Nine wound teeth form the stator ring of a small servo motor. Each tooth is a 22 mm stack of 44 equally thick sheets. This is the sheet used for 43 of them; the last has holes where the others interlock. Need: 3,870,000 a year.

Datum: motor axis, tooth centred on x.

- Ring outside 49.09 mm, shrunk into a smooth housing bore.
- Rotor 23.2 mm across, with a 0.5 mm air gap.
- Neighbouring teeth meet at ±20 degrees; they must register, and be welded without the seam standing proud. The stack is also welded down the middle of its back.
- Coil: 240 turns of 0.283 mm wire, about 70% fill; insulation 0.25 mm on each side, and 0.55 mm kept to the slot's middle.
- An end cap locates by a 1.12 mm peg at x 22 and a 0.92 mm nib, 0.2 mm high, at x 13.7.

Forty-four sheets in 22 mm make each 0.5 mm thick. At nearly four million a year only a progressive die makes sense, in M400-50A electrical steel.

The coil needs 240 x 0.063 = 15.1 mm² of wire, so 21.5 mm² of room at 70% fill. A tooth 4.4 mm wide, with its slot from radius 13.1 to 20.5 mm, leaves just that inside the insulation. A 24.2 mm bore gives the air gap.

Three half-sheared pegs, 1 mm across and 0.25 mm high, lock each sheet into the next. The pit under the one at x 13.7 also takes the cap's nib, and a 1.2 mm hole takes its peg.

A round tongue on one edge and a groove on the other register neighbouring teeth. Grooves 0.4 mm deep at the outer seams, and a notch in the middle of the back, keep the welds below the shrink-fit surface.

The model, in build123d:

```python
"""Stator lamination."""

import math
from build123d import *

BORE_D = 49
TEETH = 9
SHEET = 0.5
STATOR_D, STATOR_BORE = BORE_D + 0.09, 24.2  # a shrink fit that still grips when the motor is hot
TOOTH_W, SHOE_X, SHOE_TIP, YOKE_X = 4.4, 13.1, (12.2, 3.5), 20.5
TONGUE_R, TONGUE_AT, NOTCH_R = 0.5, 23, 0.5
SEAM_R, SEAM_DEPTH = 0.8, 0.4  # the weld between two segments lies sunk in this groove
PEG_D, PEG_H, PEG_GRIP = 1, 0.25, 0.02
PEGS = [(13.7, 0), (22.3, 4), (22.3, -4)]
FORMER_HOLE_D, FORMER_HOLE_X = 1.2, 22


def polar(r, angle):
    return r * math.cos(math.radians(angle)), r * math.sin(math.radians(angle))


def slope(angle):
    return math.tan(math.radians(angle))


HALF_PITCH = 180 / TEETH


def tooth_outline():
    """One segment along x: shoe, tooth and yoke, with a tongue on one edge and a groove on the other."""
    far = STATOR_D / 2 + 2
    upper = [(STATOR_BORE / 2 - 2, SHOE_TIP[1] - 0.6), SHOE_TIP, (SHOE_X, TOOTH_W / 2), (YOKE_X, TOOTH_W / 2), (YOKE_X, YOKE_X * slope(HALF_PITCH)), polar(far, HALF_PITCH)]
    with BuildSketch() as outline:
        Polygon(*[(x, -y) for x, y in upper], *upper[::-1], align=None)
        Circle(STATOR_D / 2, mode=Mode.INTERSECT)
        Circle(STATOR_BORE / 2, mode=Mode.SUBTRACT)
        fillet([v for v in outline.vertices() if v.X < SHOE_X + 0.1], 0.3)
        with Locations(polar(TONGUE_AT, HALF_PITCH)):
            Circle(TONGUE_R)
        with Locations(polar(TONGUE_AT, -HALF_PITCH)):
            Circle(TONGUE_R + 0.02, mode=Mode.SUBTRACT)
        with Locations((STATOR_D / 2, 0)):
            Circle(NOTCH_R, mode=Mode.SUBTRACT)
        with Locations(*[polar(STATOR_D / 2 + SEAM_R - SEAM_DEPTH, side * HALF_PITCH) for side in (-1, 1)]):
            Circle(SEAM_R, mode=Mode.SUBTRACT)
        with Locations((FORMER_HOLE_X, 0)):
            Circle(FORMER_HOLE_D / 2, mode=Mode.SUBTRACT)
    return outline.sketch


outline = tooth_outline()
pegs = PEGS

with BuildPart() as sheet:
    extrude(outline, SHEET, dir=(0, 0, 1))
    with Locations(*pegs):
        Cylinder((PEG_D + PEG_GRIP) / 2, SHEET + PEG_H, align=(Align.CENTER, Align.CENTER, Align.MIN))
        Cylinder(PEG_D / 2, PEG_H, align=(Align.CENTER, Align.CENTER, Align.MIN), mode=Mode.SUBTRACT)

result = sheet.part
```
